- Bell crank that turns a rod's stroke into a finger's stroke at 1:1. Datum: its shaft's axis, at mid height.
- Shaft: hardened, 3 mm, fixed.
- Rod pin: 2 mm, 6.3 mm to the side. Finger pin: 1.5 mm, 6.3 mm to the front. Each moves 1 mm either way, in a straight line square to its arm at mid stroke.
- Slot in the housing: 6.2 mm high, its floor 5.6 mm behind the axis.
- At the rod pin a second, identical lever, turned over, works on the same pin. Between them lies a tongue 2 mm thick.
- The finger's pocket is 2.6 mm high and ends 1.3 mm beyond its pin.
- Up to 18 N on each pin, 180 cycles a minute, greased. Free play at the finger: 0.2 mm at most.
- 20,000 a year.

Two arms at different heights would mean milling from several sides. At 20,000 a year I mould the lever from 420 powder, finish only forks and bore, and harden it against wear.

The boss is 6 mm thick, so the slot locates it with 0.2 mm of play. The ground bore is 3.04 mm. The shaft carries 18 x 1.41 = 25 N, or 1.6 MPa.

The arms end in radial forks with 0.04 mm of play, since each pin's distance from the shaft changes by 0.08 mm. Bore and forks together give 0.14 mm at the finger. The prongs are 1 mm thick and run 0.9 mm past the pins' axes, which keeps the outer pair inside the finger's pocket.

The inner arm is 1.9 mm thick and flush with one face, which leaves the other half of the pin to the second lever. The outer arm is central and 2.2 mm thick, with 0.2 mm on each side in its pocket. A short heel stands out at the boss's rear, on the side away from the inner arm.

The model, in CadQuery:

```python
"""Lever."""

import math
import cadquery as cq

LEAD_IN = 0.3  # where a pin, rod or roller goes in
STROKE = 2
ARM = 6.3
BOSS_R, BOSS_AT, LEVER_T = 2.8, (0.2, 0.4), 6
HEEL_X, HEEL_W, HEEL_REACH, HEEL_R = -2.6, 1.4, 3.9, 0.2
SHAFT_D = 3
PIN_PLAY, PRONG, PRONG_R = 0.04, 1, 0.4
INNER_ARM_T, OUTER_ARM_T, FORK_OVERRUN = 1.9, 2.2, 0.9
SWING = math.degrees(math.atan(STROKE / 2 / ARM))
CENTRE_PIN_D = 2
FINGER_PIN_D = 1.5


def bore(d, depth, mouth):
    """Cutter along Z for a through hole, countersunk at both ends."""
    r, h = d / 2, depth / 2
    outline = [(0, -h), (r + mouth, -h), (r, mouth - h), (r, h - mouth), (r + mouth, h), (0, h)]
    return cq.Workplane("XZ").polyline(outline).close().revolve(360, (0, 0), (0, 1))


def fork_arm(pin_d, thickness):
    """A lever arm along +X, forked round a pin."""
    gap = pin_d + PIN_PLAY
    slot = (
        cq.Workplane("XY")
        .center(ARM + pin_d - PRONG_R, 0)
        .slot2D(2 * pin_d + gap, gap)
        .extrude(thickness, both=True)
    )
    return (
        cq.Workplane("XY")
        .box(ARM + FORK_OVERRUN, gap + 2 * PRONG, thickness, centered=(False, True, True))
        .cut(slot)
        .edges("|Z")
        .edges(">X")
        .fillet(PRONG_R)
    )


def lever_blank():
    """A lever at mid stroke without its bore: the outer arm points to +X, the thin inner arm to -Y."""
    boss = cq.Workplane("XY").center(*BOSS_AT).circle(BOSS_R).extrude(LEVER_T / 2, both=True)
    heel = (
        cq.Workplane("XY")
        .box(HEEL_W, HEEL_REACH, LEVER_T, centered=(False, False, True))
        .edges("|Z")
        .fillet(HEEL_R)
        .translate((HEEL_X, 0, 0))
        .rotate((0, 0, 0), (0, 0, 1), SWING)
    )
    outer_arm = fork_arm(FINGER_PIN_D, OUTER_ARM_T)
    inner_arm = (
        fork_arm(CENTRE_PIN_D, INNER_ARM_T)
        .rotate((0, 0, 0), (0, 0, 1), -90)
        .translate((0, 0, (LEVER_T - INNER_ARM_T) / 2))
    )
    return boss.union(heel).union(outer_arm).union(inner_arm)


result = lever_blank().cut(bore(SHAFT_D + PIN_PLAY, LEVER_T, LEAD_IN))
```
